Two thin four-point bearings of 50 × 66 × 8 mm carry a gear sleeve inside a robot's wrist, and this part sets the distance between their inner rings. Measured from the rear bearing's front face, a ledge in the outer sleeve, of Ø61 bore, holds the outer rings 55 mm apart; the inner rings sit on a shaft of Ø50.01 and reach out to Ø55.4. Eight M3 screws squeeze the inner rings together with about 17 kN in all, the bearings may have neither play nor a heavy preload, and the wrist is built 300 times a year.

Its length decides how the bearings run. Shorter than the ledge, it lets the screws draw the inner rings together and load the balls; longer, it leaves play. So it is turned slightly long and one end is ground to match the ledge, nominally 55 mm.

The bore of 50.1 mm slides over the shaft. The outside of 55 mm stays within the inner rings and 3 mm clear of the sleeve round it.

The section is 404 mm², so 17 kN gives 42 MPa and shortens the spacer by about 0.01 mm, which the grinding can allow for. C45 tube is strong enough without hardening.

CAD program (FreeCAD, mm):

```python
"""J6 spacer."""

import FreeCAD as App
import Part
from FreeCAD import Vector

EDGE = 0.4  # turned edges
THIN_W = 8


def thin(bore, z):
    return bore / 2, z, z + THIN_W


INNER_BEARINGS = (thin(50, -104), thin(50, -41))
LEDGE = 2.5


def sleeve(inner, outer, length):
    body = Part.makeCylinder(outer / 2, length).cut(Part.makeCylinder(inner / 2, length + 2, Vector(0, 0, -1)))
    return body.makeChamfer(EDGE, [e for e in body.Edges if isinstance(e.Curve, Part.Circle)])


def sleeve_spacer(bearings):
    """Between the inner rings; it is ground to match the ledge between the outer ones."""
    (r, _, rear_z1), (_, front_z0, _) = bearings
    return sleeve(2 * r + 0.1, 2 * (r + LEDGE), front_z0 - rear_z1)


result = sleeve_spacer(INNER_BEARINGS)
Part.show(result)
```
